Twenty coil ends and five cable cores have to be joined behind the winding of a stepping motor. Please design the board's shape and drilling.

Angles are about the shaft axis, with the cable at 90°. Coils stand at 0° and every 36°, each sending two 0.325 mm wires up from below near its outer edge. The five AWG 22 cores can be led to any angle. The board sits inside a round rim of 52.6 mm, on a ten-sided ledge 39.1 to 41.1 mm across flats. A key 1.1 mm wide reaches in to radius 25 at 270°. A plastic sleeve, 38.9 mm outside, passes through the middle and should be centred by the board.

Coils lie 0.5 mm below, and the rim is 1 mm high. Voltage between joints reaches 325 V, current 1.5 A; hand soldering. 20,000 a year.

A ring of 1 mm FR4, routed and drilled, fills the rim's height and stands hand soldering. Its outside is 52.5 mm, so the rim centres it. Its bore is 39.2 mm, which leaves the sleeve 0.15 mm a side and still rests on the ledge.

Each coil end rises through its own notch, 1.2 mm wide and 0.8 mm deep, 12° to one side of the coil's centre. An open notch takes the wire from the side, with no threading. The wire then bends over to a 0.7 mm hole at radius 24.2, 6° from the centre.

The five 1 mm holes for the cores lie midway between coils, at 18° and every 72°. All holes are then at least 12° apart, 5.1 mm, which leaves room for pads and insulation at 325 V. A 1.4 mm slot at 270° takes the key, so that the board goes in at one angle only. The slot runs in to radius 24.4, which gives the key's square corners 0.14 mm. If it stopped at radius 24.725, its round end would clear them by only 0.005 mm, far less than routing holds, and many boards would jam there.

The part in CadQuery (millimetres):

```python
"""Connection board."""

import math
import cadquery as cq

POLES = 10
KEY_SLOT_IN = 24.4  # past the key's end at 25, so that the slot's round end clears its square corners
KEY_W = 1.1
BOARD_D, BOARD_BORE, BOARD_T = 52.5, 39.2, 1  # the round rim rises round its edge
PAD_R = 24.2  # the ring of solder pads
PAD_ANGLE, WIRE_NOTCH_ANGLE = 6, 12  # to each side of a pole
WIRE_NOTCH_W, WIRE_NOTCH_DEPTH = 1.2, 0.8
COIL_HOLE, LEAD_HOLE = 0.7, 1
LEAD_ANGLES = (-54, 162, 18, 234, 90)  # the cable's five cores, midway between coils


def polar(radius, angle):
    return radius * math.cos(math.radians(angle)), radius * math.sin(math.radians(angle))


def board_blank():
    """A ring with a notch for each coil end, and a slot for the key."""
    blank = cq.Workplane("XY").circle(BOARD_D / 2).circle(BOARD_BORE / 2).extrude(BOARD_T)
    for way in (-1, 1):
        notches = (
            cq.Workplane("XY")
            .polarArray(BOARD_D / 2, way * WIRE_NOTCH_ANGLE, 360, POLES)
            .slot2D(2 * WIRE_NOTCH_DEPTH, WIRE_NOTCH_W)
            .extrude(BOARD_T)
        )
        blank = blank.cut(notches)
    key_slot = (
        cq.Workplane("XY")
        .center(0, -BOARD_D / 2)
        .slot2D(BOARD_D - 2 * KEY_SLOT_IN, KEY_W + 0.3, 90)
        .extrude(BOARD_T)
    )
    return blank.cut(key_slot)


board = board_blank()
for way in (-1, 1):
    board = (
        board.faces(">Z")
        .workplane(origin=(0, 0, 0))
        .polarArray(PAD_R, way * PAD_ANGLE, 360, POLES)
        .hole(COIL_HOLE)
    )
board = (
    board.faces(">Z")
    .workplane(origin=(0, 0, 0))
    .pushPoints([polar(PAD_R, a) for a in LEAD_ANGLES])
    .hole(LEAD_HOLE)
)

result = board
```
